This part closes the top of a floor column and carries the whole turning arm of a roll manipulator.

Angles count from one datum direction, radii from the column's axis.
- Below: an upright steel tube, 219 mm outside, 10 mm wall, permanently joined.
- Above: a removable round foot, 304 mm across and 19 mm thick, on twelve M16 x 35 bolts entered from above. They lie on a 270 mm circle, the first at 15 degrees.
- Two 10 mm dowels on the same circle, at 0 and 180 degrees, stay in this part when the foot comes off.
- A 16 mm air tube and a 5 mm cable pass through the middle.
- Overturning moment 11 kN m, which reverses as the arm slews; 100,000 times in ten years.
- Dry hall; hands touch the rim.
- 40 a year.

The bolts set the thickness. With 11 kN m on twelve bolts, the worst one pulls 4 x 11,000 / (12 x 0.27) = 13.6 kN. A 35 mm bolt through the 19 mm foot leaves 16 mm of thread, one diameter, so 19 mm plate takes it.

S355 plate is laser-cut to 320 mm, which leaves 17 mm of steel outside the threads. Between the threads and the tube there is 17.5 mm for a weld all round. The 190 mm hole is smaller than the tube's 199 mm bore, so the tube's end stands wholly on the plate, and tube and cable pass easily.

Welding would pull finished holes out of place, so the threads and the dowel holes are made on the welded column. The dowel holes are 9.97 mm, so the dowels stay here. Both rims get a 0.4 mm chamfer for the hands.

The model, in build123d:

```python
"""Column flange."""

from math import cos, radians, sin
from build123d import *

T19 = 19.05
EDGE_BREAK = 0.4  # chamfer round the cut plates that a hand meets and that are too long to be tumbled
FLANGE_D, FLANGE_BORE, FLANGE_PCD, FLANGE_BOLTS = 320, 190, 270, 12
DOWEL_TIGHT = 9.97
UP = (Align.CENTER, Align.CENTER, Align.MIN)


def polar(r, angle):
    return r * cos(radians(angle)), r * sin(radians(angle))


def circle(pcd, count, start=0.0):
    return [polar(pcd / 2, start + 360 * k / count) for k in range(count)]


FLANGE_HOLES, FLANGE_DOWELS = circle(FLANGE_PCD, FLANGE_BOLTS, 15), circle(FLANGE_PCD, 2)


def holes(points, d):
    """Through holes along z in the part that is being built."""
    with Locations(*points):
        Hole(d / 2)


def break_edges(plate, underside=True):
    """Chamfers the outline of the flat plate that is being built."""
    lower, upper = plate.faces().filter_by(Plane.XY).sort_by(Axis.Z)
    chamfer([edge for face in ((upper, lower) if underside else (upper,)) for edge in face.outer_wire().edges()], EDGE_BREAK)


def disc_plate(d, t, *drilled):
    """A round plate; drilled: (points, diameter) for each set of holes."""
    with BuildPart() as plate:
        Cylinder(d / 2, t, align=UP)
        for points, size in drilled:
            holes(points, size)
    return plate.part


CENTRE = [(0, 0)]

with BuildPart() as flange:
    add(disc_plate(FLANGE_D, T19, (CENTRE, FLANGE_BORE), (FLANGE_HOLES, 16), (FLANGE_DOWELS, DOWEL_TIGHT)))
    break_edges(flange)

result = flange.part
```
